Needed: 300 covers a year to close a winch's oil-filled brake chamber and back up its springs. The cover's joint face is the datum. The housing's rim is 132 mm outside and 100 mm inside, with four 5/16-18 tapped holes on a 116 mm circle. Between rim and cover lies a hard fibre gasket, 0.45 mm thick once the screws are tight.

On the axis, a 1/2-20 adjusting screw passes through to press a leaf spring, whose crown lies 4 mm inside the datum. It can push back with 30 kN. Round the screw, a coil spring of 20 mm outside diameter stands on the crown and needs a length of 14 mm. Outside, the screw has a jam nut on a 25.4 mm sealing washer.

Two 3/8-24 screws, 30 mm either side of the axis and 45° from the rim's holes, go through the cover to stop a brake plate turning. They carry 1.6 kN each sideways and seal under 16 mm washers. Mud and road salt reach the outside.

The cover is a turned part in 6061-T6 bar, painted outside. A plate 132 mm across and 12 mm thick matches the rim and gives the two pin screws 12 mm of thread.

The adjuster needs more thread than that, because the coil spring's pocket takes 10 mm out of the middle. A 36 mm boss therefore rises to 24 mm and leaves 14 mm of 1/2-20 thread. Over the thread's cylinder, 30,000/(π × 12.7 × 14) = 54 MPa in shear, which the aluminium bears.

The pocket is 22 mm wide, so the 20 mm spring stands free in it. The boss carries the 25.4 mm sealing washer on a flat end, and stops 4 mm short of the washers on the pin screws. Four 8.7 mm holes take the cover screws.

CAD program (FreeCAD, mm):

```python
"""Brake cover."""

import FreeCAD as App
import Part
from FreeCAD import Vector
from math import cos, radians, sin

IN = 25.4
UNC_516 = (7.94, IN / 18, 6.6, 8.7)
UNF_38 = (9.53, IN / 24, 8.5, 10.3)
UNF_12 = (12.7, IN / 20, 11.5, 13.5)
EDGE = 0.8
JOINT = 0.45
BRAKE_OD = 132
BRAKE_PCD = 116
BRAKE_END = 208
CAM_T = 10
DISC_T = 0.25 * IN
RETAINER_T = 9.4
HUB_Y = 154
HUB_T = 10
BRAKE_BALL = 0.5 * IN
RAMP_DEPTH = 4.5
LEAF_L = 84
LEAF_T = 7.94
LEAF_R = 275
PIN_R = 30
LID_T, LID_BOSS_D, LID_BOSS_H, LID_POCKET_D, BRAKE_SPRING = 12, 36, 24, 22, (20, 1.6, 3, 14, 22)
CAM_Y = HUB_Y + HUB_T + BRAKE_BALL - 2 * RAMP_DEPTH
RETAINER_Y = CAM_Y + CAM_T + DISC_T
LEAF_ARC = LEAF_L / (LEAF_R + LEAF_T / 2)
CROWN_Y = RETAINER_Y + RETAINER_T + LEAF_R * (1 - cos(LEAF_ARC / 2)) + LEAF_T
LID_Y = BRAKE_END + JOINT
LID_POCKET = CROWN_Y + BRAKE_SPRING[3] - LID_Y

plate = Part.makeCylinder(BRAKE_OD / 2, LID_T)
plate = plate.makeChamfer(EDGE, [e for e in plate.Edges if isinstance(e.Curve, Part.Circle)])
boss = Part.makeCylinder(LID_BOSS_D / 2, LID_BOSS_H)
boss = boss.makeChamfer(EDGE, [e for e in boss.Edges if e.BoundBox.ZMin > LID_BOSS_H - EDGE])
pocket = Part.makeCylinder(LID_POCKET_D / 2, LID_POCKET)

holes = [Part.makeCylinder(UNF_12[0] / 2, LID_BOSS_H)]
for angle in (45, 135, 225, 315):
    a = radians(angle)
    pos = Vector(BRAKE_PCD / 2 * cos(a), BRAKE_PCD / 2 * sin(a), 0)
    holes.append(Part.makeCylinder(UNC_516[3] / 2, LID_BOSS_H, pos))
for x in (PIN_R, -PIN_R):
    holes.append(Part.makeCylinder(UNF_38[0] / 2, LID_BOSS_H, Vector(x, 0, 0)))

cover = plate.fuse(boss).cut(pocket)
for hole in holes:
    cover = cover.cut(hole)

result = cover.removeSplitter()
Part.show(result)
```
